Two sample bottles ride side by side on the flat deck of a small survey boat and must not slide or tip. Users lift them out upward through a hatch, without tools.

Take the datum on the deck, midway between the bottles, with x along the boat. The bottles stand on the deck at y ±56 mm. Each is 104 mm in diameter, straight for 122 mm, 136 mm high with its cap, and weighs 1.1 kg full. The closed hatch is 164 mm above the deck.

The deck offers M4 threads at x ±45, y ±131 mm. Valves stand 69 mm ahead of the datum, and a cord hangs 61 mm behind it. Allow 2 g sideways, so 22 N from each bottle. Spilt lake water is normal. Sixty are needed a year.

The bottles already stand on the deck, so they need holding only round their sides. A hat-shaped bridge does that: one strip of 2 mm 5052, laser-cut, bent four times and left bare, since 5052 stands up to fresh water.

Its top is 56 mm above the deck, close to the full bottle's mid-height, so a sideways jolt has little lever to tip it. Two 106 mm holes give each bottle 1 mm all round, loose enough to lift out by hand. The closed hatch lets a bottle rise only 28 mm, so it cannot jump out of its hole.

The rack is 120 mm long, which leaves 7 mm of metal beside each hole and keeps it just clear of the cord behind. That gap is only 1 mm, so when the boat pitches the cord will swing against the rack, and users' hands pass its edges too. Left sharp from the laser, these would chafe the cord and cut fingers, so all edges, those of the holes too, are broken by 0.3 mm while the strip is still flat. Between the two holes 6 mm remains. The legs stand 244 mm apart over their outer faces, and the feet turn outward to the four deck threads, where a hex key reaches them from above.

The part in FreeCAD (millimetres):

```python
"""Bottle rack."""

import FreeCAD as App
import Part
from FreeCAD import Vector

SKIN = 2
BOTTLE_Y = 56
BOTTLE = (104, 122)
RACK, RACK_FOOT = (120, 116, 56), 24  # length, half width over the legs less 6, height; the feet end 24 outside the 116
RACK_SCREWS = [(x, s * (RACK[1] + 15), 0) for x in (-45, 45) for s in (-1, 1)]
CLEAR = {3: 3.4, 4: 4.5, 5: 5.5, 8: 9}
EDGE_BREAK = 0.3  # on all cut edges: a cord swings against them, and hands pass them


def bore(shape, places, d, length):
    """Holes that rise from the places along z, or sink if the length is negative."""
    axis = Vector(0, 0, 1 if length > 0 else -1)
    return shape.cut([Part.makeCylinder(d / 2, abs(length), Vector(*place), axis) for place in places])


def round_bends(shape, corners, r):
    """Round the edges along x that pass through the corners (y, z), on both sides of the middle."""
    places = [Vector(0, s * y, z) for y, z in corners for s in (-1, 1)]
    edges = [e for e in shape.Edges if any(e.CenterOfMass.distanceToPoint(q) < 0.01 for q in places)]
    return shape.makeFillet(r, edges)


def hat(half, height, foot, t, length):
    """A bent sheet with a hat section, from its outer sizes, t inside its bends."""
    side = [(half - t, height - t), (half - t, 0), (half + foot, 0), (half + foot, t), (half, t), (half, height)]
    outline = side + [(-y, z) for y, z in side[::-1]]
    points = [Vector(-length / 2, y, z) for y, z in outline]
    sheet = Part.Face(Part.makePolygon(points + points[:1])).extrude(Vector(length, 0, 0))
    sheet = round_bends(sheet, [(half, t), (half - t, height - t)], t)
    return round_bends(sheet, [(half - t, 0), (half, height)], 2 * t)


length, half, height = RACK
p = hat(half + 6, height, RACK_FOOT - 6, SKIN, length)
p = bore(p, [(0, s * BOTTLE_Y, height) for s in (-1, 1)], BOTTLE[0] + 2, -SKIN)
p = bore(p, RACK_SCREWS, CLEAR[4], SKIN)
# the holes' rims, the strip's long sides and the feet's ends, but not the lines where the bends begin
cut = [
    e
    for e in p.Edges
    if isinstance(e.Curve, Part.Circle)
    or abs(e.CenterOfMass.x) > length / 2 - 0.1
    or abs(e.CenterOfMass.y) > half + RACK_FOOT - 0.1
]
p = p.makeChamfer(EDGE_BREAK, cut)

result = p
Part.show(result)
```
